- Upper pivot of a prosthetic thumb that the wearer swings by hand. It also sets the friction that holds the thumb.
- Datum: floor of a round pocket in the top of the thumb's aluminium barrel, heights upward.
- On the floor lie a 0.5 washer and two disc springs, 10 × 5.2. They give the wanted 325 N when the whole stack is 1.62 high.
- Below the floor the barrel has a 5.0 running bore, 2.88 deep.
- Above, a fixed aluminium lug is threaded M8 × 0.75 from 2.3 to 7.0. Nothing may stand above it.
- The thumb puts up to 65 N sideways on this pivot, through 90° of swing.
- Adjustable from above with a plain tool. 50 a year.

One turned part does both jobs: a threaded body that presses the springs, and a plain pin below it that guides the barrel. Free-cutting brass runs well against the aluminium barrel and threads cleanly.

The shoulder between the two sits at 1.62 when the springs are set. The thread is 5.3 long, so its top comes to 6.92, just under the lug's face.

The pin is 4.96 in the 5.0 bore. At 4.2 long it reaches 2.58 below the pocket floor and stops 0.3 short of the bore's end, so the load goes through the springs and not the pin's tip. Side load bends it at the shoulder: 65 × 2.9 / 12 = 16 MPa, which is small for brass.

A 0.5 chamfer starts the thread and still leaves a flat shoulder out to 7 mm for the inner edge of the upper disc spring. The slot is 1.5 wide and 1.2 deep, for an ordinary screwdriver.

With a bare thread the screw does not hold its own setting. When the thumb swings, the upper disc spring can drag the shoulder round with 325 × 0.15 × 2.6 = 127 N mm, while a slippery thread, at a friction of 0.1, resists unscrewing with only about 100. A quarter turn back lifts the shoulder 0.19, half of the springs' squeeze. So the thread is set with medium threadlocker, which has only the missing 27 N mm to add. It goes on the screw's upper turns, to keep it off the pin and the springs, and the thumb stays still until it has cured. A screwdriver still turns the screw; for each adjustment it comes out, and the threadlocker is renewed.

The model, in FreeCAD:

```python
"""Friction screw. M8 x 0.75, slotted; its shoulder is z = 0. The thread is set with medium threadlocker."""

import FreeCAD as App
import Part
from FreeCAD import Vector

SCREW_D = 8
SCREW_THREAD = 5.3
TRUNNION_D = 4.96
TRUNNION_L = 4.2
SCREW_SLOT, SCREW_CHAMFER = (1.5, 1.2), 0.5

r, pin = SCREW_D / 2, TRUNNION_D / 2
points = [(0, -TRUNNION_L), (pin - 0.3, -TRUNNION_L), (pin, 0.3 - TRUNNION_L), (pin, 0), (r - SCREW_CHAMFER, 0), (r, SCREW_CHAMFER), (r, SCREW_THREAD),
          (0, SCREW_THREAD)]
profile = Part.Face(Part.makePolygon([Vector(x, 0, z) for x, z in points + points[:1]]))
screw = profile.revolve(Vector(0, 0, 0), Vector(0, 0, 1), 360)

width, depth = SCREW_SLOT
slot = Part.makeBox(2 * SCREW_D, width, depth, Vector(-SCREW_D, -width / 2, SCREW_THREAD - depth))

result = screw.cut(slot)
Part.show(result)
```
